- Covers the control board and mains supply on a picker's column, and carries the operator's switches.
- Datum: middle of the cover on the column's flat face; x across, y up, depth outward.
- Column: flat face 120 mm wide, M5 threads at x = ±49, y = ±161; a 38 mm wire hole at (0, 87) leads through the column to the valve box at its back, which isn't sealed.
- Behind it: a board of 104 x 136 mm centred at y = -14, and a supply of 78 x 51 x 28 mm at y = -116.
- In its front: a snap-in rocker switch, opening 26 x 27 mm at (-21, 119); a 22 mm stop button at (38, 70), reaching 32 mm inward; a buzzer at (31, 120) with M3 screws 19 mm off both ways, on the falling diagonal.
- A 60 x 60 x 10 mm fan at (-19, 68), screw holes 50 mm apart, needs an air path that fingers can't enter.
- Live mains inside; oil mist; knocks. 400 a year.

Mains behind the cover calls for an insulating, flame-retardant shell, so it is moulded in ABS V0. Moulding also gives the grille, bosses and openings in one shot, which justifies a tool even at 400 a year.

Every opening faces forward and the fixing ears lie in the rim's plane, so a simple two-plate tool can release it. The sides have 1 degree of draft and the walls are 2.5 mm.

It is 62 mm deep. The stop button takes 32 mm of that and leaves 30 mm behind it for plugs and leads. Four ears, 3 mm thick, take the M5 screws above and below, so the cover stays about as narrow as the column.

The fan stands on four bosses, 6 mm long, with pilot holes for thread-forming screws. Seven rows of slots, 3 mm wide, let its air through and keep fingers out; every second row has a bridge to stiffen it. The cover has no second vent: the air's other way is the column's wire hole, past the leads, so that hole mustn't be sealed.

The part in FreeCAD (millimetres):

```python
"""Control cover."""

import math
import FreeCAD as App
import Part
from FreeCAD import Vector

CLEAR = {3: 3.4, 4: 4.5, 5: 5.5, 6: 6.6, 8: 9, 10: 11, 12: 13.5, 16: 17.5}
COVER_W = 120
COVER_H = 304
COVER_D = 62
COVER_WALL = 2.5
COVER_R = 8
COVER_EARS = [(x, y) for x in (-49, 49) for y in (-161, 161)]
EAR_W, EAR_T = 16, 3
ROCKER_AT, ROCKER_CUTOUT = (-21, 119), (26, 27)
FAN_AT = (-19, 68)
FAN_PITCH = 50
FAN_BOSS, FAN_PILOT = (7, 6), (2.4, 8.5)  # diameter and length; the pilots come out at the grille's corners
FAN_SCREWS = [(FAN_AT[0] + a * FAN_PITCH / 2, FAN_AT[1] + b * FAN_PITCH / 2) for a in (-1, 1) for b in (-1, 1)]
GRILLE, GRILLE_PITCH, GRILLE_SLOT = (22, 35, 45, 55, 45, 35, 22), 8.3, 3
BUTTON_AT, BUTTON_D = (38, 70), 22
BUZZER_AT, BUZZER_EAR = (31, 120), 19
BUZZER_SCREWS = [(BUZZER_AT[0] + s * BUZZER_EAR, BUZZER_AT[1] - s * BUZZER_EAR) for s in (-1, 1)]


def pegs(points, z, d, length):
    """Upright cylinders that start at height z."""
    return [Part.makeCylinder(d / 2, length, Vector(x, y, z)) for x, y in points]


def rounded_rectangle(w, h, r, z, at=(0, 0)):
    """A wire at height z, centred on a point."""
    x, y = w / 2, h / 2
    c = r * (1 - math.sqrt(0.5))
    ends = [(r - x, -y), (x - r, -y), (x, r - y), (x, y - r), (x - r, y), (r - x, y), (-x, y - r), (-x, r - y)]
    middles = [(x - c, c - y), (x - c, y - c), (c - x, y - c), (c - x, c - y)]
    ends = [Vector(at[0] + px, at[1] + py, z) for px, py in ends]
    middles = [Vector(at[0] + px, at[1] + py, z) for px, py in middles]
    edges = []
    for i in range(4):
        start, end = ends[2 * i], ends[2 * i + 1]
        edges.append(Part.LineSegment(start, end).toShape())
        edges.append(Part.Arc(end, middles[i], ends[(2 * i + 2) % 8]).toShape())
    return Part.Wire(edges)


def slot(a, b, width, height):
    """An upright slot whose round ends are centred on a and b."""
    along = (b - a).normalize() * (width / 2)
    side = Vector(-along.y, along.x, 0)
    wire = Part.Wire([
        Part.LineSegment(a - side, b - side).toShape(),
        Part.Arc(b - side, b + along, b + side).toShape(),
        Part.LineSegment(b + side, a + side).toShape(),
        Part.Arc(a + side, a - along, a - side).toShape(),
    ])
    return Part.Face(wire).extrude(Vector(0, 0, height))


FAN_Z = COVER_D - COVER_WALL - FAN_BOSS[1]
TAPER = math.tan(math.radians(1))


def cover_shell(wall):
    """The control cover's outside, or with a wall its inside."""
    w, h, r = COVER_W + 1 - 2 * wall, COVER_H + 1 - 2 * wall, COVER_R + 1 - wall
    height = COVER_D - wall
    inset = height * TAPER
    bottom = rounded_rectangle(w, h, r, 0)
    top = rounded_rectangle(w - 2 * inset, h - 2 * inset, r - inset, height)
    shell = Part.makeLoft([bottom, top], True, True)
    return shell.makeFillet(5 - wall, [e for e in shell.Edges if e.CenterOfMass.z > height - 0.01])


ears = []
for x, y in COVER_EARS:
    ears.append(slot(Vector(x, y - math.copysign(10, y), 0), Vector(x, y, 0), EAR_W, EAR_T))
cover = cover_shell(0).fuse(ears).removeSplitter()
cover = cover.cut(cover_shell(COVER_WALL))
cover = cover.cut(pegs(COVER_EARS, 0, CLEAR[5], EAR_T))

top_z = COVER_D - COVER_WALL
rocker = Part.Face(rounded_rectangle(*ROCKER_CUTOUT, 0.5, top_z, ROCKER_AT))
openings = [rocker.extrude(Vector(0, 0, COVER_WALL))]
openings += pegs([BUTTON_AT], top_z, BUTTON_D + 0.3, COVER_WALL)
openings += pegs([BUZZER_AT], top_z, 6, COVER_WALL)
openings += pegs(BUZZER_SCREWS, top_z, CLEAR[3], COVER_WALL)
for k, length in enumerate(GRILLE):  # every second slot has a bridge
    y = FAN_AT[1] + (k - 3) * GRILLE_PITCH
    if k % 2:
        slot_length = length / 2 - 2
        centres = [FAN_AT[0] + s * (length / 2 + 2) / 2 for s in (-1, 1)]
    else:
        slot_length = length
        centres = [FAN_AT[0]]
    reach = (slot_length - GRILLE_SLOT) / 2
    for x in centres:
        openings.append(slot(Vector(x - reach, y, top_z), Vector(x + reach, y, top_z), GRILLE_SLOT, COVER_WALL))
cover = cover.cut(openings)

boss_r = FAN_BOSS[0] / 2
bosses = [
    Part.makeCone(boss_r, boss_r + FAN_BOSS[1] * TAPER, FAN_BOSS[1], Vector(x, y, FAN_Z))
    for x, y in FAN_SCREWS
]
cover = cover.fuse(bosses).removeSplitter()
cover = cover.cut(pegs(FAN_SCREWS, FAN_Z, *FAN_PILOT))

result = cover.removeSplitter()
Part.show(result)
```
